A robot's soil-probing arm stands on an upright servo ahead of the chassis. This part holds the servo.

- Datum: midway between the servo's ears, at the part's underside. x runs across, y backward, z up.
- Four M4 standoffs end at z = 0: x = ±22, y = 41 and 68. The screws come from above.
- The servo's case is 40.4 × 20 mm, its long side across. The ears rest at z = 39, and the case reaches 26.7 mm below them. Ear holes: x = ±24.75, y = ±5. Their M3 screws are driven upward from below.
- The servo slides in from the front, lifted 4 mm.
- A battery hangs at z = 25 from y = 39 backward.
- Pushing the probe lifts the arm with 50 N, 65 mm ahead of the servo.
- Mud and rain; ten a year.

The servo hangs 41 mm ahead of the nearest screws, so the floor behind it has to resist 50 × (65 + 41) = 5.3 N m. A flat 1.9 mm floor would reach about 144 MPa between its screw holes. I therefore carry both side walls back as ribs 19 mm high, which brings the stress down to about 15 MPa and still passes 6 mm under the battery.

It is one piece of 5052, laser-cut, bent and anodised. Beside the servo the walls rise to 39 mm and turn inward as tabs for the ears, with a gap of 41.2 mm for the case. In the floor, 6.5 mm holes under the ear screws let the driver through.

A 13 mm lip stiffens the floor's front edge, low enough for the lifted servo to pass. At one end it rises as an ear with two M3 holes, outside the servo's path. Tabs, lip and walls are bent in that order. Each wall also has the arm's common hole pattern.

The model, in OpenSCAD:

```openscad
// Base bracket. Holds the base servo upright ahead of the chassis: a floor, two walls with ear tabs and a front lip that rises at one end.

$fn = 96;
eps = 0.01;

MEDIUM = 1.9;
CLEAR_3 = 3.4;
CLEAR_4 = 4.5;
ANGLE_WALL = 2;
BOTTOM_Z = 149;
FLOOR_Z = BOTTOM_Z + ANGLE_WALL;
SERVO_L = 40.4;
EAR_PITCH = [49.5, 10];
HORN_PCD = 14;
BASE_EARS_Z = 208;
BASE_W = 70;
BASE_FRONT = -15;
BASE_BACK = 35;
BASE_TAIL = 76;
BASE_LIP = 13;
BASE_RIB = 19;
LIP_EAR_X = 20.6;
LIP_EAR_H = 42;
LIP_HOLES_Z = [27, 36];
BASE_STANDOFF = 18;
DRIVER_HOLE = 6.5;
BASE_FLOOR_Z = FLOOR_Z + BASE_STANDOFF;
WINDOW = SERVO_L + 0.8;

t = MEDIUM;
high = BASE_EARS_Z - BASE_FLOOR_Z;
lip = BASE_W / 2 - 2 * t - 2;
face = BASE_FRONT - 2.5 * t;

module rounded(size, r) {
    offset(r = r) offset(delta = -r) square(size);
}

// The section of a sheet folded into a closed box, bent at an inside radius of one thickness.
module folded(size) {
    difference() {
        rounded(size, 2 * t);
        translate([t, t]) rounded([size[0] - 2 * t, size[1] - 2 * t], t);
    }
}

// A hole through one sheet, centred on its middle plane.
module bore(d) {
    cylinder(d = d, h = t + 2 * eps, center = true);
}

// The arm brackets' common holes: one in the middle and the horn's four round it.
module pattern() {
    bore(6);
    for (a = [45 : 90 : 315])
        rotate([0, 0, a]) translate([HORN_PCD / 2, 0, 0]) bore(CLEAR_3);
}

module channel() {
    difference() {
        translate([0, BASE_TAIL, 0]) rotate([90, 0, 0])
            linear_extrude(BASE_TAIL - BASE_FRONT)
                difference() {
                    translate([-BASE_W / 2, 0]) folded([BASE_W, high]);
                    translate([-WINDOW / 2, high - 2 * t]) square([WINDOW, 3 * t]);
                }
        translate([-BASE_W, BASE_BACK, BASE_RIB])
            cube([2 * BASE_W, BASE_TAIL - BASE_BACK + 1, high - BASE_RIB + 1]);
    }
}

module front_lip() {
    rotate([90, 0, 90])
        linear_extrude(2 * lip, center = true)
            translate([face, 0])
                intersection() {
                    folded([BASE_W, high]);
                    square([BASE_FRONT - face + eps, BASE_LIP]);
                }
    // no wider than the lip, for the brake's punch
    translate([LIP_EAR_X, face, BASE_LIP - eps])
        cube([lip - LIP_EAR_X, t, LIP_EAR_H - BASE_LIP + eps]);
}

difference() {
    union() {
        channel();
        front_lip();
    }
    for (z = LIP_HOLES_Z)
        translate([(LIP_EAR_X + lip) / 2, face + t / 2, z]) rotate([90, 0, 0]) bore(CLEAR_3);
    for (i = [-1, 1], j = [-1, 1])
        translate([i * EAR_PITCH[0] / 2, j * EAR_PITCH[1] / 2, 0]) {
            translate([0, 0, high - t / 2]) bore(CLEAR_3);
            translate([0, 0, t / 2]) bore(DRIVER_HOLE);
        }
    for (x = [-22, 22], y = [41, 68])
        translate([x, y, t / 2]) bore(CLEAR_4);
    for (s = [-1, 1])
        translate([s * (BASE_W - t) / 2, (BASE_FRONT + BASE_BACK) / 2, high / 2])
            rotate([0, 90, 0]) pattern();
}
```
